- Needed: a dust cap that protects the encoder socket of a servo motor until the cable is plugged in. 30,000 a year.
- It goes over a plastic socket, 17 x 14 outside at its foot with 2.6 mm corners, 0.06 mm a side smaller at its rim, standing 4.6 mm above a flat plate.
- Pins inside the socket end 4.0 mm above the plate and must not be touched.
- Screw heads beside the socket are flush with the plate.
- It is pushed on and pulled off by hand, without a tool, and must not fall off in transit.
- Height allowed above the plate: 10 mm.

The cap must hold by its own grip and come off by hand, so it is moulded in a soft TPE that stretches over the socket. Its inside is about 0.25 mm a side smaller than the socket and tapers with it. That stretches it by about 3%. The mouth opens to the socket's full size over the first 0.4 mm, so it finds its place before it grips.

The wall is 1.1 mm thick. The roof rests on the socket's rim at 4.6 mm, which keeps it 0.6 mm above the pins. A low dome, 12 across and 1.2 high, is hollowed from below, so the roof stays near the wall's thickness and doesn't sink as it cools. The whole cap is 7 mm high, with a 1.5 mm radius on its upper edge.

The mould parts at the mouth and is gated at the rim.

The model, in build123d:

```python
"""Encoder cap."""

from math import radians, tan
from build123d import *

DRAFT = 0.5
SLOPE = tan(radians(DRAFT))
RAMP = 1 / tan(radians(30))  # length of the mouth's flare to its width
ENCODER_SOCKET = (17, 14, 4.6)
ENCODER_CAP = (5.8, 12, 1.2, 1.5)
CAP_WALL = 1.1
CAP_GRIP = 0.25


def level(z, down=False):
    """A sketch plane square to the axis."""
    return Plane(origin=(0, 0, z), x_dir=(1, 0, 0), z_dir=(0, 0, -1 if down else 1))


def socket_outline(z, socket, inset=0.0):
    with BuildSketch(level(z)) as outline:
        RectangleRounded(socket[0] - 2 * inset, socket[1] - 2 * inset, min(socket[:2]) / 7 + 0.6 - inset)
    return outline.sketch


socket = ENCODER_SOCKET
size = ENCODER_CAP

height, dome_d, dome_h, edge_r = size
dome_r = (dome_d**2 / 4 + dome_h**2) / (2 * dome_h)
with BuildPart() as part:
    loft([socket_outline(0, socket, CAP_GRIP - CAP_WALL), socket_outline(height, socket, CAP_GRIP - CAP_WALL + 2 * SLOPE * height)], ruled=True)
    fillet(part.edges().group_by(Axis.Z)[-1], edge_r)
    with BuildSketch(Plane.XZ):
        with Locations((0, height + dome_h - dome_r)):
            Circle(dome_r)
        with Locations((0, height - edge_r)):
            Rectangle(dome_d / 2, dome_h + edge_r, align=(Align.MIN, Align.MIN), mode=Mode.INTERSECT)
    revolve(axis=Axis.Z)
    loft([socket_outline(0, socket), socket_outline(CAP_GRIP * RAMP, socket, CAP_GRIP), socket_outline(socket[2], socket, CAP_GRIP + 0.05)], ruled=True, mode=Mode.SUBTRACT)
    with Locations((0, 0, socket[2])):
        Cone(min(dome_d, socket[1]) / 2 - 1, 0.8, dome_h, align=(Align.CENTER, Align.CENTER, Align.MIN), mode=Mode.SUBTRACT)

result = part.part
```
